Design the panel that closes the front of a vending cabinet behind its door, 200 a year. x = 0 is mid-cabinet, z = 0 the floor.

- Cabinet outline: 880 mm wide, z 77 to 1700, lower corners R45.
- The food chamber (above z 533) and the machine room below must both be reached through it, between x −396 and the payment column's side of the cabinet.
- The door's gasket presses on it all round, with inner edges at x −419 and 179, z 239 and 1670. A cross strip presses at z 509 to 519.
- Payment units at x 330: two 79.4 × 99.4 mm faces at z 1273 and 1121, a 37.4 mm coin entry at z 885, an M16 button at z 948. Their flanges take M4 at x ±52 and z ±45 (coin unit ±22).
- Coin pocket of 1 mm sheet, 175 × 102 mm inside, at x 330, z 365; M3 screws on 188 × 73 mm.
- M8 door switch at x 20, z 1660; 19 × 16 mm double-D key switch at x 90, z 1655.

The gasket needs one flat, unbroken face, so the whole front is a single sheet of 1.5 mm DC01. It is laser-cut and has no bends. All positions come from one cut, so openings, payment units and pocket line up without fitting.

Two openings run from x −394 to 170: z 533 to 1640 for the food chamber and z 245 to 495 for the machine room. The 38 mm bar between them carries the cross strip in its middle. Round the openings the gasket keeps 6 mm of land below, about 9 mm at the right, 25 mm at the left and 30 mm above. Corners have a 6 mm radius.

The payment units hang on twelve clinched M4 studs, which leave no screw heads on the customer's side. The pocket's opening is 3 mm wider and higher than the pocket's inside, which leaves at least 0.5 mm round its 1 mm sheet. The switches pass through holes of 8.2 mm and 19.3 × 16.3 mm, whose flats stop the key switch from turning.

The model, in CadQuery:

```python
"""Front panel."""

import cadquery as cq

HALF = 440
BOTTOM = 77
TOP = 1700
CORNER = 45
PANEL = 1.5
FLOOR_Z = 533
UPPER_OPENING, LOWER_OPENING = (-394, 170, FLOOR_Z, 1640), (-394, 170, 245, 495)
DOOR_SWITCH_AT, SERVICE_KEY_AT = (20, 1660), (90, 1655)  # behind the door
PAY_X = 330
READER, READER_Z, BUTTON_Z, COIN, COIN_Z = (80, 100), (1273, 1121), 948, 38, 885
PAY_STUDS = [(PAY_X + x, z + s * h) for z, h in ((READER_Z[0], 45), (READER_Z[1], 45), (COIN_Z, 22)) for x in (-52, 52) for s in (-1, 1)]
POCKET_Z = 365
POCKET = (175, 102)
POCKET_SCREWS = (188, 73)


def span(u0, u1, v0, v1, r):
    """A panel-thick block with rounded corners, for cutting a window."""
    return (
        cq.Workplane("XZ")
        .moveTo((u0 + u1) / 2, (v0 + v1) / 2)
        .rect(u1 - u0, v1 - v0)
        .extrude(-PANEL)
        .edges("|Y")
        .fillet(r)
    )


def lock_hole():
    """The double-D hole of the 19 mm key switch."""
    flats = cq.Workplane("XZ").moveTo(*SERVICE_KEY_AT).rect(30, 16.3).extrude(-PANEL)
    return cq.Workplane("XZ").moveTo(*SERVICE_KEY_AT).circle(19.3 / 2).extrude(-PANEL).intersect(flats)


def make_front_panel():
    panel = (
        cq.Workplane("XZ")
        .moveTo(0, (BOTTOM + TOP) / 2)
        .rect(2 * HALF, TOP - BOTTOM)
        .extrude(-PANEL)
        .edges("|Y")
        .edges("<Z")
        .fillet(CORNER)
    )
    panel = panel.cut(span(*UPPER_OPENING, 6)).cut(span(*LOWER_OPENING, 6))
    for z in READER_Z:
        w, h = READER
        panel = panel.cut(span(PAY_X - w / 2, PAY_X + w / 2, z - h / 2, z + h / 2, 1))
    panel = (
        panel
        .pushPoints([(PAY_X, COIN_Z)]).circle(COIN / 2).cutThruAll()
        .pushPoints([(PAY_X, BUTTON_Z)]).circle(16.2 / 2).cutThruAll()
        .pushPoints([(PAY_X, POCKET_Z)]).rect(POCKET[0] + 3, POCKET[1] + 3).cutThruAll()
        .pushPoints([(PAY_X + x * POCKET_SCREWS[0] / 2, POCKET_Z + y * POCKET_SCREWS[1] / 2) for x in (-1, 1) for y in (-1, 1)])
        .circle(3.4 / 2).cutThruAll()
        .pushPoints(PAY_STUDS).circle(4 / 2).cutThruAll()  # clinch studs M4
        .pushPoints([DOOR_SWITCH_AT]).circle(8.2 / 2).cutThruAll()
    )
    return panel.cut(lock_hole())


result = make_front_panel()
```
